Please design the fork between a cross joint and a drive shaft's inner tube, measured from the joint's centre.

The cross has journals to 48.65 mm and shoulders at 18 mm, and must go in. Two 35.05 mm bearing cups end at 53.25 mm, behind 35 x 1.5 circlips. The other fork's ears, 54 mm wide, reach 59 mm and swing 40°.

The tube is a 19.6 mm radius circle with 9.1 mm lobes centred 17.5 mm out at ±60° from one of your ears and, opposite, two more side by side, 15.5 mm out and 4 mm apart, joined by 9.4 mm hollows. It starts at 67 mm, has a 10 mm cross hole at 88 mm, in line with your ears, and must sit tight. The outer tube stops against you at 111 mm. A guard runs in a groove from 100 to 106.5 mm, 69 mm across.

Loads: 1,070 Nm, 8 kN lengthwise. 20,000 a year; we can't cut hardened steel.

1,070 Nm puts about 15 kN on each ear, in opposite directions, so I choose a drop forging in 42CrMo4, tempered to 30 HRC and then machined. It is forged lying flat with the parting through both ears, and the ear faces carry 3.8 mm of stock because the 5° draft takes 2.4 mm of it.

The ears are 54 mm wide, which leaves about 8 mm of steel round the circlip groove. Their inner faces start at 33.5 mm, just enough for the cross to enter with one journal through its ear. A 12 mm radius eases the throat.

The lobed socket is broached right through. It is 0.02 mm a side smaller than the tube, with a 0.8 mm chamfer to start the press fit. The lobes take the torque. A 10 mm hole through the 80 mm collar takes a spring pin for the push and pull. The nose is 75 mm across, and the guard groove leaves 7.9 mm over the largest lobes.

The model, in CadQuery:

```python
"""Inner yoke."""

from math import hypot, radians, sqrt, tan
import cadquery as cq

DRAFT, LEAST_DRAFT, EDGE_R, BLEND_R = 5, 3, 3.5, 3
STOCK, FACE_STOCK = 1.5, 3.8  # on rounds, and on faces where they cross the parting
EAR_R, EAR_FACE, EAR_EDGE_R, EAR_ROOT, EAR_CHAMFER = 27, 59, 9, 46, 0.8
ARM_IN, ARM_OUT, THROAT_R, EAR_FLARE, EAR_FLARE_AT = 33.5, 57, 12, 9, 15
CUP_D = 35
CUP_SPAN = 106.5
CLIP_T, CLIP_GROOVE_D, CLIP_GROOVE_W = 1.5, 37, 1.6  # DIN 472, for a bore of 35
CUP_END = CUP_SPAN / 2
CLIP_GROOVE_AT = CUP_END + CLIP_T - CLIP_GROOVE_W  # the circlip bears on the groove's outer wall
TUBE_R, TUBE_LOBE_R, HOLLOW_R, LOBE_AT, FLAT_LOBE_AT, FLAT_LOBE_W = 24, 13.5, 5, 17.5, 15.5, 4
OUTER_WALL = 4
TUBE_PLAY = 0.4
SOCKET_TIGHT, SOCKET_LEAD = 0.02, 0.8  # a side: the tubes are pressed in
INNER_INSET = OUTER_WALL + TUBE_PLAY
INNER_FACE = 111
HUB_L = 47
KNEE = 58
TUBE_YOKE_SHIFT = 12
NOSE_D, NOSE_L, COLLAR_D, COLLAR_L, HUB_CHAMFER = 75, 15, 80, 33, 0.6
GUARD_GROOVE_AT, GUARD_GROOVE_W, GUARD_GROOVE_D = 4.5, 6.5, 69
SPRING_PIN_D = 10
SPRING_PIN_AT = 23
SCOOP_R, SCOOP_L, SCOOP_AT = 9, 40, (13, 32, 30)
FAR = 200


def outline(*corners):
    """A closed wire from corners (u, v), or (u, v, radius) where they are rounded."""
    wire = cq.Wire.makePolygon([cq.Vector(c[0], c[1], 0) for c in corners], close=True)
    for u, v, radius in (c for c in corners if len(c) == 3):
        corner = min(wire.Vertices(), key=lambda p: hypot(p.X - u, p.Y - v))
        wire = wire.fillet2D(radius, [corner])
    return wire


def turned(*corners, start=(0, 0, 0), end=(1, 0, 0)):
    """A body of revolution: corners (x, y), turned about the line from start to end."""
    return cq.Workplane("XY").add(outline(*corners)).toPending().revolve(360, start, end)


def beyond(x, draft=DRAFT):
    """All that lies beyond a forged face, which stands at x on the parting and leans back with the draft."""
    back, far = x - FAR * tan(radians(draft)), x + FAR
    return (
        cq.Workplane("XZ")
        .polyline([(x, 0), (back, FAR), (far, FAR), (far, -FAR), (back, -FAR)])
        .close()
        .extrude(FAR, both=True)
    )


def seams(body, *parts):
    """The edges that the last feature made from the parts, without those on a mirror plane."""
    old = cq.Compound.makeCompound([e for part in parts for e in part.edges().vals()])

    def is_seam(edge):
        p = edge.positionAt(0.5)
        return min(abs(p.y), abs(p.z)) > 0.1 and cq.Vertex.makeVertex(p.x, p.y, p.z).distance(old) > 1e-3

    return body.edges().filter(is_seam)


def fork(face):
    """Two forged arms with their ears, and the collar that joins them."""
    throat, collar, end = face - HUB_L, face - COLLAR_L, face + FACE_STOCK
    r = COLLAR_D / 2 + STOCK

    # A quarter of the forging: the flank, under a crown turned about a line past the axis
    arms = (
        cq.Workplane("XZ")
        .moveTo(-EAR_R, 0)
        .threePointArc((-EAR_R * sqrt(0.5), EAR_R * sqrt(0.5)), (0, EAR_R))
        .lineTo(collar + 12, EAR_R)
        .lineTo(collar + 14.5, 0)
        .close()
        .extrude(-EAR_FACE)
        .edges(cq.selectors.NearestToPointSelector((collar + 12, EAR_FACE / 2, EAR_R)))
        .fillet(6)
    )
    shift = TUBE_YOKE_SHIFT
    sunk = (ARM_OUT + shift) * tan(radians(LEAST_DRAFT))  # a faint ridge keeps the draft down to the parting line
    crown = turned(
        (-EAR_FACE, -shift), (-EAR_FACE, ARM_OUT), (face - KNEE, ARM_OUT, 35), (collar + 18, 29), (collar + 18, -shift),
        start=(0, -shift, 0), end=(1, -shift, 0),
    )
    arms = arms.intersect(crown.translate((0, 0, -sunk)))
    # The rim between flank and crown
    arms = arms.edges().filter(
        lambda e: min(e.Center().y, e.Center().z) > 0.1 and e.BoundingBox().xlen > 0.1
    ).fillet(EDGE_R)

    hub = (
        cq.Workplane("YZ", origin=(throat - 15, 0, 0))
        .lineTo(r, 0)
        .threePointArc((r * sqrt(0.5), r * sqrt(0.5)), (0, r))
        .close()
        .extrude(end + 1 - (throat - 15))
        .cut(beyond(end, draft=DRAFT - 1))
    )
    arms = seams(arms.union(hub), arms, hub).fillet(BLEND_R)

    # The gap between the arms widens with the draft
    gap = [(-EAR_FACE, ARM_IN + EAR_FLARE), (EAR_FLARE_AT, ARM_IN, 100), (throat, ARM_IN, THROAT_R)]
    low = outline(*[(x, -y, *rest) for x, y, *rest in gap], *reversed(gap))
    high = low.offset2D(EAR_FACE * tan(radians(DRAFT)), "intersection")[0].moved(cq.Location((0, 0, EAR_FACE)))
    gap_body = cq.Workplane(obj=cq.Solid.makeLoft([low, high], True))
    arms = seams(arms.cut(gap_body), arms, gap_body).fillet(EDGE_R)

    top = EAR_FACE + FACE_STOCK
    ear = turned(
        (0, EAR_ROOT), (EAR_R - 0.4, EAR_ROOT), (EAR_R - 0.8, top + 1, EAR_EDGE_R), (0, top + 1), end=(0, 1, 0)
    )
    arms = arms.union(arms.mirror("XY"), clean=False).union(ear, clean=False)
    return arms.union(arms.mirror("XZ"), clean=False)


def ear_cuts():
    """What is machined from both ears: face, chamfer, cup bore and circlip groove."""
    r, groove_r, groove_top = CUP_D / 2, CLIP_GROOVE_D / 2, CLIP_GROOVE_AT + CLIP_GROOVE_W
    half = [(r, CLIP_GROOVE_AT), (groove_r, CLIP_GROOVE_AT), (groove_r, groove_top), (r, groove_top), (r, EAR_FACE - EAR_CHAMFER),
            (r + EAR_CHAMFER, EAR_FACE), (ARM_IN, EAR_FACE), (ARM_IN, 2 * EAR_FACE), (0, 2 * EAR_FACE)]
    return turned(*[(u, -v) for u, v in reversed(half)], *half, end=(0, 1, 0))


def tube_body(inset, length):
    """A bar of the three-lobed outline, so far inside that of the outer tube; the flat lobe points to -Y."""
    r, lobe_r = TUBE_R - inset, TUBE_LOBE_R - inset
    return (
        cq.Workplane("YZ")
        .circle(r)
        .extrude(length)
        .polarArray(LOBE_AT, -60, 120, 2)
        .circle(lobe_r)
        .extrude(length)
        .pushPoints([(-FLAT_LOBE_AT, 0)])
        .slot2D(FLAT_LOBE_W + 2 * lobe_r, 2 * lobe_r, 90)
        .extrude(length)
        .edges("|X")
        .filter(lambda e: abs(hypot(e.Center().y, e.Center().z) - r) < 0.01 and abs(e.Center().z) > 1)
        .fillet(HOLLOW_R + inset)
    )


def tube_yoke_forging(face):
    yoke = fork(face)
    # Scoops on the inner edges of the arms
    x, y, z = SCOOP_AT
    scoop = turned((-SCOOP_L / 2, 0), (-SCOOP_L / 2 + SCOOP_R / 2, SCOOP_R, SCOOP_R), (SCOOP_L / 2 - SCOOP_R / 2, SCOOP_R, SCOOP_R), (SCOOP_L / 2, 0))
    for side in (1, -1):
        for up in (1, -1):
            yoke = yoke.cut(scoop.translate((x, side * y, up * z)), clean=False)
    return yoke


def hub_profile(face):
    """The turned outside of a tube yoke, (x, r), from its face to the forged collar."""
    nose_r, collar_r, step = NOSE_D / 2, COLLAR_D / 2, (COLLAR_D - NOSE_D) / 2
    return [(face, nose_r - HUB_CHAMFER), (face - HUB_CHAMFER, nose_r), (face - NOSE_L, nose_r), (face - NOSE_L - step, collar_r),
            (face - COLLAR_L, collar_r), (face - COLLAR_L - 2 * step, collar_r + 2 * step)]


face = INNER_FACE
inset = INNER_INSET

profile = hub_profile(face)
yoke = (
    tube_yoke_forging(face)
    .cut(ear_cuts(), clean=False)
    .cut(turned((FAR, 0), (face, 0), *profile, (FAR, profile[-1][1])), clean=False)
)

# Groove for the bearing of the guard, a separate article that must be on before the shaft runs
guard_groove = (
    cq.Workplane("YZ", origin=(face - GUARD_GROOVE_AT, 0, 0))
    .circle(COLLAR_D / 2)
    .circle(GUARD_GROOVE_D / 2)
    .extrude(-GUARD_GROOVE_W)
)
yoke = yoke.cut(guard_groove, clean=False)

yoke = yoke.cut(tube_body(inset + SOCKET_TIGHT, face), clean=False)  # socket
mouth = [e for w in yoke.faces(">X").val().innerWires() for e in w.Edges()]
yoke = yoke.newObject(mouth).chamfer(SOCKET_LEAD)

spring_pin = cq.Workplane("XZ", origin=(face - SPRING_PIN_AT, 0, 0)).circle(SPRING_PIN_D / 2).extrude(FAR, both=True)
result = yoke.cut(spring_pin)
```
